- This tube is the lower middle length of a telescoping hinge shaft on an aircraft door. The shaft is pushed together to pass between fixed bearings, then drawn out and bolted.
- Heights are from the tube's lower end.
- Below: a spigot shank, 24.09 mm in diameter, reaches 29.4 in. Unbolted, it must slide in to 102.4. A 7.92 bolt crosses both at 15.3.
- That bolt has a 50.8 plain grip, of which washers and a spring post take 19.6.
- Above: a tube with a 33 mm socket comes down over this one to 120.6. Its 9.51 cross bolt is at 201.7, parallel to the first. Unbolted, it must drop at least 55 further.
- Torque 150 N m through both bolts, with bending across both joints. Play at each bolt about 0.02 mm.
- Condensation and de-icing fluid.
- Quantity: 400 a year.

Two sliding fits and two tight bolt holes shape this tube. The bolt's grip leaves 50.8 − 19.6 = 31.2 mm for the outside at the lower end. With a 24.13 mm seat the wall is 3.5 mm, and the bolt bears on it at 6,220 / (3.535 × 7.94) = 222 MPa. Hardened 420 stainless carries that and can be ground.

The seat is 105 deep, so it swallows the whole travel of the shank. Beyond it the bore stays at 23 mm.

Only the upper 122 mm is ground to the 32.96 sliding diameter. The neck below it is smaller, so the outer tube drops past it freely. At 222 mm long, the tube overlaps the socket by 101 mm, about three diameters, to carry bending, and leaves 15 mm of metal beyond the centre bolt's hole. Holes of 7.94 and 9.53 are jig ground after hardening, when the steel has finished moving.

The model, in CadQuery:

```python
"""Lower tube."""

import cadquery as cq

BREAK = 0.4
LEAD_IN = 0.8
LOWER_SPIGOT = dict(shank=105, bore=94, tip=11.4, far=-90)  # the spigot below: only its shank length is used here
LOWER_BOLT_Z = 117.7
CENTRE_BOLT_Z = 304.1
BOLT_EDGE = 15.3
BOLT_ANGLE = -67.07
TUBE_D = 31.2
SLIDE_D = 32.96
TUBE_BORE = 23
SEAT_D = 24.13
LOWER_SEAT_L = LOWER_SPIGOT["shank"]
LOWER_TUBE_Z, LOWER_NECK_L, LOWER_TUBE_L = LOWER_BOLT_Z - BOLT_EDGE, 100, 222  # LOWER_TUBE_Z: this tube's lower end, counted on the hinge like both BOLT_Z; the model has it at z = 0
END = dict(d=7.92, pitch=25.4 / 24, grip=50.8, thread=11.9, head=(14, 3.8), nut=(12.7, 9.1), washer=14.3, hole=7.94)
CENTRE = dict(d=9.51, pitch=25.4 / 24, grip=61.9, thread=14.7, head=(16.5, 4.6), nut=(14.3, 11.9), washer=15.9, hole=9.53)

# corners (diameter, z)
LOWER_TUBE_OUTSIDE = [(TUBE_D, 0), (TUBE_D, LOWER_NECK_L), (SLIDE_D, LOWER_NECK_L), (SLIDE_D, LOWER_TUBE_L)]
LOWER_TUBE_SEAT = [(TUBE_BORE, LOWER_SEAT_L + 1), (SEAT_D, LOWER_SEAT_L), (SEAT_D, 0)]
LOWER_TUBE_HOLES = [(BOLT_EDGE, END["hole"], BOLT_ANGLE), (CENTRE_BOLT_Z - LOWER_TUBE_Z, CENTRE["hole"], BOLT_ANGLE)]
corners = LOWER_TUBE_OUTSIDE + [(TUBE_BORE, LOWER_TUBE_L)] + LOWER_TUBE_SEAT

tube = (
    cq.Workplane("XZ")
    .polyline([(d / 2, z) for d, z in corners])
    .close()
    .revolve(360, (0, 0, 0), (0, 1, 0))
)

# root of the shoulder
tube = tube.faces("|Z").faces(">Z[1]").edges(cq.selectors.RadiusNthSelector(0)).fillet(0.5)

# both edges of the lower end, and the outer edge of the upper end
tube = tube.faces("<Z").edges().chamfer(BREAK)
tube = tube.faces(">Z").edges(cq.selectors.RadiusNthSelector(-1)).chamfer(LEAD_IN)

for z, d, angle in LOWER_TUBE_HOLES:
    hole = (
        cq.Workplane("YZ", origin=(0, 0, z))
        .circle(d / 2)
        .extrude(SLIDE_D, both=True)
        .rotate((0, 0, 0), (0, 0, 1), angle)
    )
    tube = tube.cut(hole)

result = tube
```
